Four split rings a year clamp round instruments of 110 mm diameter. The fixed half exists; you design the loose half.

Take the barrel's axis as the datum. The fixed half ends 0.5 mm short of the axis, is 140 mm wide and 30 mm long along the barrel, and has M6 threads, 13 mm deep, 62.5 mm either side of the axis.

In two places your half lies on top and holds down a 19 kg X-ray tube, shared between both rings. In the other two it hangs underneath and carries up to 5 kg of optics. The barrels must neither turn nor slide, and they are taken out for service without disturbing the fixed halves.

To clamp rather than just enclose, the halves must not touch. This one also stops 0.5 mm short of the axis, so a 1 mm gap is left for the screws to close on the barrel.

The load is small: 5 kg hanging is 25 N per screw. The shape follows the bore instead. It is milled from 30 mm 6061 plate lying flat, so bore and outline come from one side. The bottom is 11 mm thick, and the lower corners are cut off at 45°, which leaves 10.8 mm at the thinnest. A 9 mm radius joins each slope to its ear.

The ears are 39.5 mm high, with 6.6 mm holes at ±62.5 that keep 4.2 mm of metal on both sides. M6 × 50 screws pass through and reach 9.5 mm into the fixed half. Undoing two screws opens the ring.

The model, in CadQuery:

```python
"""Ring cap."""

import cadquery as cq

CLEARANCE = {3: 3.4, 4: 4.5, 5: 5.5, 6: 6.6, 8: 9, 12: 13.5}

BARREL_D = 110
RING_W = 140
RING_T = 30
RING_GAP = 0.5
RING_BOLT = 62.5
RING_EAR = 40
RING_CAP_SIDE = [(RING_W / 2, -RING_GAP), (RING_W / 2, -RING_EAR), (53, -RING_EAR), (27, -66)]


cap = (
    cq.Workplane("XY")
    .polyline([(-x, y) for x, y in RING_CAP_SIDE] + RING_CAP_SIDE[::-1])
    .close()
    .extrude(RING_T / 2, both=True)
    .edges("|Z")
    .filter(lambda e: abs(abs(e.Center().x) - RING_CAP_SIDE[2][0]) < 0.1)
    .fillet(9)
    .copyWorkplane(cq.Workplane("XY", origin=(0, 0, RING_T / 2)))
    .hole(BARREL_D)
    .copyWorkplane(cq.Workplane("XZ", origin=(0, -RING_EAR, 0)))
    .pushPoints([(-RING_BOLT, 0), (RING_BOLT, 0)])
    .hole(CLEARANCE[6])
)

result = cap
```
